Rain and dust must stay out of a robot's 500 mm square electronics cabinet, to IP54, at the joint between its flat top rim and its lid. From the cabinet's middle, the rim reaches from 220 to 249.5 mm on every side, the lid's skirt begins at 251 mm, and the M5 lid screws stand on lines 233 mm out, each in a 9 mm stop ring that halts the lid 2 mm above the rim. Five cabinets are built a year, and the lid is opened for service.

The stops fix the closed gap at 2 mm, so the seal must be thicker than that and soft. Closed-cell foam of 3 mm is squeezed by a third, however hard the screws are tightened.

The strip is 10 mm wide and runs from 238 to 248 mm from the middle. This puts it 0.5 mm outside the stop rings, so it goes round the cabinet unbroken, with no screw holes to leak. The screws are then inside the seal, and their heads need sealing washers of their own.

It is laser-cut as one closed frame, 496 mm square outside, because joints at the corners would be the first places to let water in. An adhesive back holds it to the rim when the lid comes off. The inside corners are rounded to 8 mm.

CAD program (build123d, mm):

```python
"""Cabinet gasket."""

from build123d import *

CABINET = (500, 500, 204)
GASKET_T = 3
GASKET_W = 10
X, Y, Z, SUB = Vector(1, 0, 0), Vector(0, 1, 0), Vector(0, 0, 1), Mode.SUBTRACT


def both(size):
    return (-size / 2, size / 2)


def oblong(plane, us, vs, r=0):
    with BuildSketch(plane) as sketch:
        with Locations((sum(us) / 2, sum(vs) / 2)):
            RectangleRounded(us[1] - us[0], vs[1] - vs[0], r) if r else Rectangle(us[1] - us[0], vs[1] - vs[0])
    return sketch.sketch


def across(axis, at):
    """The sketch plane square to an axis: (y, z) for X, (x, z) for Y, (x, y) for Z."""
    return Plane.YZ.offset(at) if axis == X else Plane.XZ.offset(-at) if axis == Y else Plane.XY.offset(at)


def block(xs, ys, zs, r=0, axis=Z, mode=Mode.ADD):
    """A block whose edges along one axis are rounded."""
    us, vs, span = (ys, zs, xs) if axis == X else (xs, zs, ys) if axis == Y else (xs, ys, zs)
    extrude(oblong(across(axis, span[0]), us, vs, r), amount=span[1] - span[0], dir=axis, mode=mode)


def frame(size, inset, width, t):
    """A flat frame that follows a box's top edge."""
    block(both(size[0] - 2 * inset), both(size[1] - 2 * inset), (0, t), 2)
    block(both(size[0] - 2 * width), both(size[1] - 2 * width), (0, t), 8, mode=SUB)


size = CABINET

with BuildPart() as gasket:
    frame(size, 2, 2 + GASKET_W, GASKET_T)

result = gasket.part
```
